A micro servo lies on its side between two decks of a small robot, and its front ear needs something to rest on.

Take the ear's M2 screw as datum, y toward the servo's case, z up. The decks' faces lie at z = ±7.5 mm. The case begins at y = 2.5 and is 12.2 mm high, centred on the screw. The ear is on the outside; an upright plate stands 3 mm further in, and the screw clamps all of it together. The piece goes in from the front after the servo.

At stall the servo puts 5 N up or down on this ear, and a hand leaning on the robot adds another 5 N. It should also keep the case centred in height. Dry classroom use, 4,000 a year.

The gap to fill is 3 mm, so 3 mm MDF fills it without spacers, and a laser cuts the outline.

The block is 15 mm high and touches both decks, which keeps it from turning on its single screw. Toward the servo it has two lips, 4 mm long, one above and one below the case. The recess between them is 12.5 mm high, 0.15 mm clear of the case on each side, and so centres it. The lips are only 1.25 mm thick, but they are squeezed between case and deck and not bent: 10 N on about 3 x 3 mm is near 1 MPa.

The recess is open toward the case, so the block slides in from the front. Its inner corners are rounded to 0.6 mm and the front ones to 2 mm. The screw hole is 2.2 mm.

The part in build123d (millimetres):

```python
"""Ear block. Lies under the servo's front ear, against the upright plate; its lips centre the case. The screw is at the origin; x is the brief's y, toward the case, and y is its z, up."""

from build123d import *

SHEET = 3  # MDF
PLAY = 0.3
M2_HOLE = 2.2
DECK_GAP = 15
SERVO_L = 22.8
SERVO_W = 12.2
SERVO_MID = -5.3  # middle of the case, from the output
EAR_PITCH = 27.8
EAR_HOLES = (SERVO_MID - EAR_PITCH / 2, SERVO_MID + EAR_PITCH / 2)
SIDE_FRONT = -25
EAR_LAND, CASE_HALF = (EAR_PITCH - SERVO_L - PLAY) / 2, (SERVO_W + PLAY) / 2  # from a servo screw to the edges that face the case
EAR_BLOCK_LIP = 4  # how far the lips reach along the servo's case


def outline(*corners):
    """A closed polygon; a corner with a third number is rounded to that radius."""
    with BuildSketch() as sketch:
        with BuildLine():
            Polyline(*[c[:2] for c in corners], close=True)
        make_face()
        for x, y, *radius in corners:
            if radius:
                fillet(sketch.vertices().sort_by_distance((x, y, 0))[0], radius[0])
    return sketch.sketch


front, lips, high = SIDE_FRONT - EAR_HOLES[0], EAR_LAND + EAR_BLOCK_LIP, DECK_GAP / 2
with BuildPart() as block:
    with BuildSketch():
        add(outline((front, -high, 2), (lips, -high), (lips, -CASE_HALF, 0.6), (EAR_LAND, -CASE_HALF, 0.6),
                    (EAR_LAND, CASE_HALF, 0.6), (lips, CASE_HALF, 0.6), (lips, high), (front, high, 2)))
        Circle(M2_HOLE / 2, mode=Mode.SUBTRACT)
    extrude(amount=SHEET)

result = block.part
```
